Around the foot of a robot's folding arm, a cover closes the top of the base and holds eight distance sensors. Positions are x forward of the drive axle, y from the centre plane, z above the floor. It stands on a deck at z = 292 with M4 threads at x = 135 and 255, y = ±92. The arm's foot plate, 150 mm wide, lies from x = 100 to 268 with its top at z = 335. The arm turns about a cross axis at x = 157, z = 432 and folds forward to 80° from upright. It also rolls 25° to each side, about a lengthwise axis at the same height. Side fairings stand at y = ±186.6, and the front shell is screwed to this part at x = 264, y = ±174, z = 299. The sensors are 41.6 × 21.6 mm ovals and must look out over about 150°. It has to go on after the arm stands. Two are built a year, for indoor use.

The arm is already standing, so the cover is open to the rear and slides in from the front. Its hollow has a floor at z = 335, level with the foot plate and 1 mm clear of it, and widens upward to let the arm fold. Folded to 80° and rolled 25° at once, the arm's underside would run about 9 mm into a front rim at z = 374. So the rim dips to z = 362 at the front, and the hollow rises to it more gently, which also sets its edge about 6 mm further forward. Above that edge the arm's lowest corner is 57 mm from its middle and 46.5 mm below the roll axis, and full roll brings it to 432 − 46.5 cos 25° − 57 sin 25° = 366. That leaves about 4 mm. The rim's chamfer ends 2 mm above the sensors' seats, so it goes no lower.

The front is a ring of 173 mm radius. Eight oval seats, 42 × 22 mm and 7.5 deep, stand 21.5° apart, which spreads the sensors over 150°. Each has an 8 mm hole for its leads. Two shoulders, 372 mm across, fill the space to the fairings and leave 0.6 mm.

Four 13 mm posts reach down to the deck, with their M4 heads sunk to 8 mm above it. Bosses with threaded inserts take the front shell's screws.

Seats, hollow and posts point in many directions, which would need a mould with many slides. Sintered PA12 with a 3 mm wall makes it in one piece, filled and painted.

The part in FreeCAD (millimetres):

```python
"""Pedestal."""

import math

import FreeCAD as App
import Part
from FreeCAD import Vector

CLEAR = {3: 3.4, 4: 4.5, 5: 5.5, 6: 6.6, 8: 9}
HEAD_BORE = {3: 6.5, 4: 8, 5: 10, 6: 11}
INSERT_L = 6
SHELL_WALL = 3
NOSE_SCREWS = [(264, 299), (261, 188)]
RING_X, RING_R, RING_RIM, RING_FOOT = 238, 173, 10, 296
SHOULDER_HALF, SHOULDER_REAR, SHOULDER_FRONT, SHOULDER_INNER = 186, 104, 238, 146
RING_TOP = [(95, 383), (130, 402), (200, 399), (246, 395), (290, 387), (329, 375), (372, 365), (420, 361)]  # dips at the front, under the arm when it is folded and rolled at once
WELL_Z, WELL_FRONT, WELL_HALF = 335, 300, 108
SONAR_Z, SONAR_STEP, SONAR_COUNT, SONAR_SLOT = 344, 21.5, 8, (42, 22)
PEDESTAL_BOSS = 174
PEDESTAL_SCREWS = [(x, y) for x in (135, 255) for y in (-92, 92)]
YOKE_X = (100, 268)
YOKE_HALF = 75
SIDE_OUT = 170
DECK_TOP = 292
FOOT_GRIP = 8
SONAR_SEAT = 7.5


def polar(r, degrees):
    return r * math.cos(math.radians(degrees)), r * math.sin(math.radians(degrees))


def line(a, b):
    return Part.LineSegment(a, b).toShape()


def arc(a, b, c):
    return Part.Arc(a, b, c).toShape()


def rod(d, start, end):
    """A cylinder from one point to another."""
    way = Vector(*end) - Vector(*start)
    return Part.makeCylinder(d / 2, way.Length, Vector(*start), way)


def tongue(z, front, half, r):
    """A wire from behind the part to the front, its two front corners rounded."""
    spot = lambda x, y: Vector(x, y, z)
    k = r * (1 - math.sqrt(0.5))
    return Part.Wire([
        line(spot(60, -half), spot(front - r, -half)),
        arc(spot(front - r, -half), spot(front - k, -half + k), spot(front, -half + r)),
        line(spot(front, -half + r), spot(front, half - r)),
        arc(spot(front, half - r), spot(front - k, half - k), spot(front - r, half)),
        line(spot(front - r, half), spot(60, half)),
        line(spot(60, half), spot(60, -half)),
    ])


def oblong(length, width, x, depth):
    """A slot's solid, long in y, from x down by depth."""
    r = width / 2
    h = length / 2 - r
    spot = lambda y, z: Vector(x, y, z)
    wire = Part.Wire([
        line(spot(-h, -r), spot(h, -r)),
        arc(spot(h, -r), spot(h + r, 0), spot(h, r)),
        line(spot(h, r), spot(-h, r)),
        arc(spot(-h, r), spot(-h - r, 0), spot(-h, -r)),
    ])
    return Part.Face(wire).extrude(Vector(-depth, 0, 0))


def pedestal_plan(z, inset):
    """The ring with its two shoulders."""
    r, half = RING_R - inset, SHOULDER_HALF - inset
    neck = polar(r, 86)
    step = [(RING_X + neck[0], neck[1]), (SHOULDER_FRONT - 6 - inset / 2, half - 4), (SHOULDER_FRONT - 24 - inset / 2, half)]
    rear = SHOULDER_REAR + inset
    left = [Vector(x, y, z) for x, y in step]
    right = [Vector(x, -y, z) for x, y in step]
    rear_left, rear_right = Vector(rear, half, z), Vector(rear, -half, z)
    return Part.Face(Part.Wire([
        arc(right[0], Vector(RING_X + r, 0, z), left[0]),
        arc(*left),
        line(left[2], rear_left),
        line(rear_left, rear_right),
        line(rear_right, right[2]),
        arc(right[2], right[1], right[0]),
    ]))


def well(grow):
    """The hollow that the arm stands in, open to the rear."""
    def section(z, front, half, r):
        return tongue(z - grow, front + grow, half + grow, r)
    front = RING_X + RING_R - RING_RIM
    return Part.makeLoft([section(WELL_Z, WELL_FRONT, WELL_HALF, 30), section(358, front, SHOULDER_INNER + 6, 148), section(412, front + 1, SHOULDER_INNER + 8, 149)], True, True)


def sonar_places():
    """x out of the ring, y along it."""
    places = []
    for k in range(SONAR_COUNT):
        turn = App.Rotation(Vector(0, 0, 1), (k - (SONAR_COUNT - 1) / 2) * SONAR_STEP)
        places.append(App.Placement(Vector(RING_X, 0, SONAR_Z) + turn.multVec(Vector(RING_R, 0, 0)), turn))
    return places


def under_top(drop):
    points = [Vector(x, 200, z - drop) for x, z in RING_TOP]
    top = Part.BSplineCurve()
    top.interpolate(points)
    rest = Part.makePolygon([points[-1], Vector(RING_TOP[-1][0], 200, 280), Vector(RING_TOP[0][0], 200, 280), points[0]])
    return Part.Face(Part.Wire([top.toShape()] + rest.Edges)).extrude(Vector(0, -400, 0))


def make_pedestal():
    body = pedestal_plan(RING_FOOT, 0).extrude(Vector(0, 0, 120)).common(under_top(0)).Solids[0]
    rim = [e for e in body.Edges if e.BoundBox.ZMin > WELL_Z and e.CenterOfMass.x > SHOULDER_REAR + 5]
    body = body.makeChamfer(4, rim)

    room = pedestal_plan(RING_FOOT - 1, SHELL_WALL).extrude(Vector(0, 0, 120)).common(under_top(SHELL_WALL + 2)).cut(well(SHELL_WALL))
    body = body.cut(well(0)).cut(room)
    body = body.cut(Part.Face(tongue(280, YOKE_X[1] + 1, YOKE_HALF + 1, 13)).extrude(Vector(0, 0, 60)))

    bosses, holes = [], []
    for place in sonar_places():
        matrix = place.toMatrix()
        bosses.append(oblong(SONAR_SLOT[0] + 5, SONAR_SLOT[1] + 5, -2.5, SONAR_SEAT).transformed(matrix))
        holes.append(oblong(*SONAR_SLOT, 1, SONAR_SEAT + 1).transformed(matrix))
        holes.append(rod(8, (0, 0, 0), (-12, 0, 0)).transformed(matrix))
    for side in (-1, 1):
        x, z = NOSE_SCREWS[0]
        bosses.append(rod(11, (x, side * (SIDE_OUT - 8), z), (x, side * PEDESTAL_BOSS, z)))
        holes.append(rod(4 + 1, (x, side * PEDESTAL_BOSS, z), (x, side * (PEDESTAL_BOSS - INSERT_L - 2), z)))
    for x, y in PEDESTAL_SCREWS:
        bosses.append(rod(13, (x, y, DECK_TOP), (x, y, WELL_Z - 1)))
        holes.append(rod(CLEAR[4], (x, y, WELL_Z + 5), (x, y, WELL_Z + 5 - 60)))
        holes.append(rod(HEAD_BORE[4], (x, y, WELL_Z + 5), (x, y, DECK_TOP + FOOT_GRIP)))
    return body.multiFuse(bosses).cut(holes).removeSplitter()


result = make_pedestal()
Part.show(result)
```
